- Holds the bearings by which a lift carriage moves a turning spindle up and down.
- Datum: spindle axis, carriage's lower face (z 0), which has a 15.5 mm hole and four 3.6 mm holes on 20 × 23 mm.
- Bearings: a matched pair, 8 × 19 × 6 mm each, on the spindle between z −12 and 0. Their outer rings are clamped against the carriage. The 10 mm shaft continues below.
- The spindle's true position comes from a spline further down and may differ from the carriage's by 0.3 mm.
- At the bottom of travel, 51 mm down, a 22.2 × 15 × 12 mm urethane ring must meet a pulley whose top lies at z −77.5 with the lift up.
- Room: a wall of the carriage 14.1 mm from the axis on one side, a fixed post 17.5 mm away on another.
- Peak thrust 350 N. 400 a year.

Bearing pair and bumper share one axis, so one milled block of 6061-T6 takes both: 27 × 30 mm and 20.2 mm high.

The upper seat is 19.02 mm wide and 11.7 mm deep for 12 mm of bearings. They stand 0.3 mm proud, so the screws clamp the outer rings against the carriage and not block against block. The four M3 threads are 8.5 mm deep. When 350 N pulls the spindle down, each screw's share is 88 N. Most of that eases the clamped rings, and only a part adds to the screw's load. Tightened to 1 N m, an M3 clamps with about 1.7 kN, so the rings stay held.

With the screws loose, the block slides under the carriage's wide holes and finds the spindle's own centre. Its 13.5 mm half-width leaves 0.6 mm to the carriage's wall, enough for the 0.3 mm of float.

The lower seat, 22 mm wide and 6 mm deep, grips the bumper with 0.2 mm of interference and puts its end at z −26.5, which is 51 mm above the pulley. A 2.5 mm web with a 15.5 mm bore separates the two seats and carries the bearings.

The model, in build123d:

```python
"""Spindle housing. Centres itself on the spindle; its screws then clamp the bearings' outer rings up against the carriage. The carriage's lower face, z 0 in the brief, lies at z 45 here."""

import functools
import math
from types import SimpleNamespace as Sizes
from build123d import *

PITCH = {2.5: 0.45, 3: 0.5, 4: 0.7, 5: 0.8, 6: 1.0}  # ISO 261 coarse
DRILL_POINT = 140
SLIDE = 0.02
PROUD = 0.3
LEAD_IN = 0.5
STROKE, OVERTRAVEL = 50, 1  # the lifts' bumpers touch so far beyond each end of the stroke
T5 = Sizes(pitch=5, tooth=2.65, high=1.2, under=0.42, back=1.0, depth=1.95)  # DIN 7721; under: from the pitch line to the pulley's tips
PULLEY_ROLL = Sizes(belt=T5, teeth=16, wide=10, bore=10, key=3, hub=18, hub_long=6, screw=3, screw_long=4, drop=17)
ROLL_BRACKET = Sizes(z=-21.5, thick=6, back=-126, half=41, upright=10, top=-1)
CARRIAGE = Sizes(z=(29, 51), step=45, ear=61, side=30, grip=13, float=0.3)  # float: of the spindle housing each way, until its screws are tight
SPINDLE_HOUSING = Sizes(size=(27, 30), low=24.5, pitch=(20, 23), bearing=(19, 6), bore=15.5)  # 719/8 A bearings
BUMPER = Sizes(d=22, bore=15, long=12)  # 90 Shore A; gives 3.5 under 5 kg at full speed, and no metal meets within 5 above and 4.8 below
UP, DOWN = (0, 0, 1), (0, 0, -1)
CUT = Mode.SUBTRACT


def tan(degrees):
    return math.tan(math.radians(degrees))


def grid(xs, ys, z):
    return [(x, y, z) for x in xs for y in ys]


def both(size, about=0):
    return about - size, about + size


def level(spots, z):
    return [(x, y, z) for x, y, _ in spots]


ROLL_BELT_Z = ROLL_BRACKET.z - PULLEY_ROLL.drop
SPINDLE_PULLEY_Z = both(PULLEY_ROLL.wide / 2 + 1, ROLL_BELT_Z)
SPINDLE_HOUSING_SCREWS = grid(both(SPINDLE_HOUSING.pitch[0] / 2), both(SPINDLE_HOUSING.pitch[1] / 2), CARRIAGE.z[1])
SPINDLE_SHOULDER = CARRIAGE.step - 2 * SPINDLE_HOUSING.bearing[1]
BUMPER_Z = (CARRIAGE.z[1] + OVERTRAVEL, SPINDLE_PULLEY_Z[1] + STROKE + OVERTRAVEL)  # lower ends of two bumpers: the first stops the carriage at the top of its travel; the second, in this housing, meets the pulley


def outline(points):
    """A closed outline through (x, y), or (x, y, radius) at a rounded corner."""
    flat = [p[:2] for p in points]
    if sum(a[0] * b[1] - b[0] * a[1] for a, b in zip(flat, flat[1:] + flat[:1])) < 0:
        flat.reverse()
    with BuildSketch() as sketch:
        Polygon(*flat, align=None)
        for x, y, radius in (p for p in points if len(p) == 3):
            fillet(sketch.vertices().sort_by_distance((x, y, 0))[0], radius)
    return sketch.sketch


def rectangle(x, y, radius=0):
    corners = [(x[0], y[0]), (x[1], y[0]), (x[1], y[1]), (x[0], y[1])]
    return outline([(*c, radius) for c in corners] if radius else corners)


def half_section(points):
    """Half of a turned section through (r, z), or (r, z, chamfer)."""
    corners = []
    for before, here, after in zip(points[-1:] + points[:-1], points, points[1:] + points[:1]):
        at = Vector(here[:2])
        if len(here) == 3:
            corners += [tuple(at + (Vector(other[:2]) - at).normalized() * here[2])[:2] for other in (before, after)]
        else:
            corners.append(here)
    return Plane.XZ * outline(corners)


def pad(sketch, low, high, plane=Plane.XY, mode=Mode.ADD, taper=0):
    extrude(plane.offset(low) * sketch, amount=high - low, dir=plane.z_dir, taper=taper, mode=mode)


def facing(spots, way):
    return [Location(Plane(origin=spot, z_dir=way)) for spot in spots]


@functools.cache
def hole_shape(steps, point):
    """The room of a hole down from z = 0: (diameter, depth) corners, ending flat or in the drill's point."""
    d, depth = steps[-1]
    tip = depth + point * d / 2 / tan(DRILL_POINT / 2)
    with BuildPart() as hole:
        revolve(half_section([(0, 0), *((d / 2, -z) for d, z in steps), (0, -tip)]), Axis.Z)
    return hole.part


HOLE_TABLE = []  # the holes cut so far, as a drawing lists them


def holes(spots, way, steps, point=False, kind="stepped"):
    """Holes that open toward way at each spot."""
    shape = hole_shape(tuple(steps), point)
    HOLE_TABLE.append(Sizes(kind=kind, spots=spots, way=way, steps=steps, blind=point, shape=shape))
    with Locations(*facing(spots, way)):
        add(shape, mode=CUT)


def tapped(spots, way, size, depth, through=False):
    """Threads; blind ones are drilled two pitches deeper."""
    core = size - PITCH[size]
    holes(spots, way, [(size, 0), (size, depth), *([] if through else [(core, depth), (core, depth + 2 * PITCH[size])])], not through, "tapped")


def bored(spots, way, d, depth, beyond=None):
    """Seats with a lead-in; beyond is the (diameter, depth) of the hole behind their shoulder."""
    holes(spots, way, [(d + 2 * LEAD_IN, 0), (d, LEAD_IN), (d, depth), *([(beyond[0], depth), beyond] if beyond else [])], kind="bored")


def spindle_housing_outline():
    return rectangle(both(SPINDLE_HOUSING.size[0] / 2), both(SPINDLE_HOUSING.size[1] / 2), 3)


h, top = SPINDLE_HOUSING, CARRIAGE.step - PROUD
with BuildPart() as housing:
    pad(spindle_housing_outline(), h.low, top)
    bored([(0, 0, top)], UP, h.bearing[0] + SLIDE, top - SPINDLE_SHOULDER, (h.bore, top - h.low))
    bored([(0, 0, h.low)], DOWN, BUMPER.d, BUMPER_Z[1] + BUMPER.long - h.low, (h.bore, BUMPER.long / 2))
    tapped(level(SPINDLE_HOUSING_SCREWS, top), UP, 3, 8.5)

result = housing.part
```
